- Purpose: make a prosthetic finger's middle joint bend whenever its knuckle bends.
- Datum: the knuckle pin; x along the finger, z out of its back; mm.
- One end turns on a fixed Ø2 pin at (5, 5), in a post slot 2.5 wide. The slot's floor lies 2.8 behind that pin.
- The middle joint is 33 from the knuckle pin. The other end turns on a Ø2.5 pin in the outer segment, at (3.5, −5.4) from the middle joint in that segment's own directions.
- At rest the knuckle is bent 5° and the middle joint a further 17.5°. The knuckle moves from −10° to 80°.
- Between its ends the part passes through a channel 3.6 wide.
- It is pulled with up to 800 N when someone pushes the fingertip back.
- The joints are open to sweat and dust, and are not greased.
- Quantity: 2,000 a year.

The rest position fixes the length. With the finger bent as given, the two pins lie 29.04 mm apart along x and 14.20 mm along z, so the eyes are √(29.04² + 14.20²) = 32.33 mm apart.

A straight, flat link is enough, laser cut from 2 mm nickel silver, which resists sweat and runs well on hard steel pins without bushes. The thickness leaves 0.25 mm a side in the post's slot.

The rear eye has a radius of 2.4 mm, because the slot's floor is only 2.8 mm from the pin. The front eye is 2.6 mm for its larger pin, and is the weakest section: (5.2 − 2.53) × 2 = 5.3 mm², or 150 MPa at 800 N. The 2.8 mm shank sees 143 MPa, so shank and eye are loaded about evenly. Fillets of 3 mm lead from shank to eyes.

Both holes are reamed after cutting, 0.03 mm over their pins, since play here shows at the fingertip.

The model, in CadQuery:

```python
"""Short coupling link, drawn lying flat. Its origin is the rear eye's centre, on the underside, not the knuckle pin; x runs to the front eye, z through the thickness."""

import math
import cadquery as cq

PROXIMAL = {"Short": 33, "Medium": 38, "Long": 43}  # knuckle pin to middle pin
RELAXED = (5, 17.5)  # knuckle and middle joint of a finger at rest; sets the coupling links' lengths
POST_EYE = (5, 5)  # coupling link's pin in the knuckle post
DISTAL_EYE = (3.5, -5.4)  # its pin in the distal segment
DISTAL_PIN = 2.5
LINK_PIN = 2
RUN = 0.03
LINK_T, COUPLER_W, COUPLER_EYE_R = 2, 2.8, (2.4, 2.6)


def polar(r, angle):
    return r * math.cos(math.radians(angle)), r * math.sin(math.radians(angle))


def flexed(point, angle, about=(0, 0)):
    """An (x, z) point of a segment that is bent toward the palm by angle."""
    c, s = polar(1, angle)
    return about[0] + c * point[0] + s * point[1], about[1] - s * point[0] + c * point[1]


def coupler_length(length):
    return round(math.dist(POST_EYE, flexed(DISTAL_EYE, sum(RELAXED), flexed((length, 0), RELAXED[0]))), 2)


def reamed(link, x, d, lead_in):
    sink = round(d + 2 * lead_in, 1)
    return link.faces(">Z").workplane(origin=(x, 0, 0)).cskHole(d, sink, 90)


def link_blank(length, width, eyes, blend, thickness):
    link = cq.Workplane("XY").center(length / 2, 0).rect(length, width).extrude(thickness)
    for x, r in zip((0, length), eyes):
        link = link.union(cq.Workplane("XY").moveTo(x, 0).circle(r).extrude(thickness))
    return (
        link.edges("|Z")
        .filter(lambda e: abs(abs(e.Center().y) - width / 2) < 0.01)
        .fillet(blend)
    )


def coupler(size):
    length = coupler_length(PROXIMAL[size])
    link = link_blank(length, COUPLER_W, COUPLER_EYE_R, 3, LINK_T)
    for x, d in ((0, LINK_PIN + RUN), (length, DISTAL_PIN + RUN)):
        link = reamed(link, x, d, 0.15)
    return link


result = coupler("Short")
```
